- Job: turn a cart's front wheel carrier when the tie rod pushes or pulls.
- Datum: kingpin axis, on the carrier's flat top. x points away from the cart's middle, y forward.
- Kingpin: 10 mm shoulder screw, passing through this piece; its 16 mm head lies on top.
- Carrier: M4 threads at (−8, −15) and (−8, 15).
- Tie rod: ball end on an M6 screw at (−7, −50). This position gives the inner wheel its larger angle.
- Load: a slipping clutch limits steering torque to 11 N m. The crank's lever on a rod is 50 mm straight ahead but falls to 38 mm at full lock, so one rod can carry 290 N either way.
- Left and right carriers are mirror images.
- Dry halls, some floor dirt. 40 a year.

Five millimetres of S235, cut by laser, does this job flat. The outline wraps the rod hole, the kingpin and the front screw. With plain holes and no countersinks, the same piece turned over fits the other side, so there is one part to stock.

The weakest section is at the rear M4 hole, 35 mm from the rod: 290 × 35 = 10,150 N mm. Counting only the 14.5 mm of metal on the hole's outer side, the modulus is 5 × 14.5² / 6 = 175 mm³ and the stress 58 MPa, about a quarter of yield.

The kingpin hole is 10.2 mm, close round the shoulder, and the two M4 screws keep the arm from turning on the carrier. The rod hole is 6.2 mm for the M6 screw. I keep 8 mm of radius round it, so the ball end's nut has a full seat.

CAD program (FreeCAD, mm):

```python
"""Steering arm."""

import math
import FreeCAD as App
import Part
from FreeCAD import Vector

UP = Vector(0, 0, 1)
CLEAR = {2: 2.4, 2.5: 2.9, 3: 3.4, 4: 4.5, 5: 5.5, 6: 6.6, 8: 9.0}


def polar(r, angle, z=0.0):
    return Vector(r * math.cos(math.radians(angle)), r * math.sin(math.radians(angle)), z)


def level(points, z):
    return [Vector(p[0], p[1], z) for p in points]


LINK_T = 5
ARM_L = 50
ARM_LEAN = 7
ROD_PIN_HOLE = 6.2
ARM_SCREWS = [(-8, -15), (-8, 15)]  # from the kingpin


def hull(circles):
    """The face round circles (x, y, radius), given anticlockwise."""
    turns = []
    for (x0, y0, r0), (x1, y1, r1) in zip(circles, circles[1:] + circles[:1]):
        turns.append(math.degrees(math.atan2(y1 - y0, x1 - x0) - math.acos((r0 - r1) / math.hypot(x1 - x0, y1 - y0))))
    arcs = []
    for i, (x, y, r) in enumerate(circles):
        start = turns[i - 1]
        sweep = (turns[i] - start) % 360
        arcs.append([Vector(x, y, 0) + polar(r, start + sweep * t) for t in (0, 0.5, 1)])
    edges = []
    for arc, following in zip(arcs, arcs[1:] + arcs[:1]):
        edges.append(Part.Arc(*arc).toShape())
        edges.append(Part.LineSegment(arc[2], following[0]).toShape())
    return Part.Face(Part.Wire(edges))


def drill(shape, way, mouths, d, depth):
    """Holes from mouths on a face that looks along way."""
    for mouth in mouths:
        shape = shape.cut(Part.makeCylinder(d / 2, depth, mouth, way * -1))
    return shape


arm = hull([(-ARM_LEAN, -ARM_L, 8), (0, 0, 12), (*ARM_SCREWS[1], 7)]).extrude(UP * LINK_T)
arm = drill(arm, UP, [Vector(0, 0, LINK_T)], 10.2, LINK_T)
arm = drill(arm, UP, level(ARM_SCREWS, LINK_T), CLEAR[4], LINK_T)
arm = drill(arm, UP, [Vector(-ARM_LEAN, -ARM_L, LINK_T)], ROD_PIN_HOLE, LINK_T)

result = arm
Part.show(result)
```
